A lift-up door on the front of a 2515 mm wide cabinet needs a full-width strip along its lower edge, by which the door is pulled up and which hides two latches on the panel below. The latch heads are 20 mm across and 2 mm proud, with centres 19 mm below the door's edge, and the strip must swing past them. The door's outer face is flush with that panel and has nine 5 mm holes, 290 mm apart and 14.25 mm above its edge, open to the inside, for 4.2 x 9.5 mm tapping screws through its 1.2 mm sheet, and the strip may stand out 20 mm at most.

A constant section over 2.5 m suits an extrusion: 6063-T6 aluminium, sawn to length. It is 75 mm high and 12 mm deep, with walls of 2.5 mm except at one rib.

It hangs 36 mm below the door's edge, which covers the latch heads with 7 mm to spare. Behind that part it is hollow, and its lower lip stops 4 mm short of the panel, so it clears the 2 mm heads as the door swings. The lip is also the pull.

A solid rib, 8.5 mm wide, lies against the door in line with the nine holes. Pilot holes of 3.6 mm go into it from behind and stop 2.7 mm below the front surface, so the face shows no screws. A hole of 3.2 mm suits a 4.2 mm tapping screw in thin sheet, but here 8.3 mm of thread goes into solid aluminium, where so tight a hole may make the screws seize or shear. Two grooves, 6 mm wide and 4 mm deep, run along the front on either side of the rib.

The part in CadQuery (millimetres):

```python
"""Trim. Its lower edge is at y = 0, 36 mm below the door's edge, and the door's outer face at z = 0."""

import cadquery as cq

WIDTH = 2515
THIN = 1.2
PILOT = 3.6  # for 4.2 tapping screws deep in solid aluminium
TRIM_H, TRIM_D, TRIM_WALL = 75, 12, 2.5
TRIM_GROOVES, TRIM_GROOVE = (43, 57.5), (6, 4)
TRIM_SCREWS = [(290 * k, sum(TRIM_GROOVES) / 2) for k in range(-4, 5)]


def trim_section():
    """Up the door, then out from it. The lower lip is the door's grip and hides the latches."""
    half, floor, under, top = TRIM_GROOVE[0] / 2, TRIM_D - TRIM_GROOVE[1], TRIM_D - TRIM_WALL, TRIM_H - TRIM_WALL
    front, web, (low, high) = [(0, 4), (0, TRIM_D - 1), (1, TRIM_D)], floor - TRIM_WALL, TRIM_GROOVES
    for y in TRIM_GROOVES:
        front += [(y - half, TRIM_D), (y - half, floor), (y + half, floor), (y + half, TRIM_D)]
    above, below = high + half + TRIM_WALL, low - half - TRIM_WALL
    rib = [(high - half, web), (high - half, 0), (low + half, 0), (low + half, web)]  # it takes the screws
    return front + [(TRIM_H - 2, TRIM_D), (TRIM_H, TRIM_D - 2), (TRIM_H, 0), (top, 0), (top, under), (above, under), (above, web),
                    *rib, (below, web), (below, under), (TRIM_WALL, under), (TRIM_WALL, 4)]


bar = cq.Workplane("YZ").polyline(trim_section()).close().extrude(WIDTH / 2, both=True)
pilots = (
    cq.Workplane("XY", origin=(0, 0, -THIN))
    .pushPoints(TRIM_SCREWS)
    .circle(PILOT / 2)
    .extrude(TRIM_D - 1.5)
)

result = bar.cut(pilots)
```
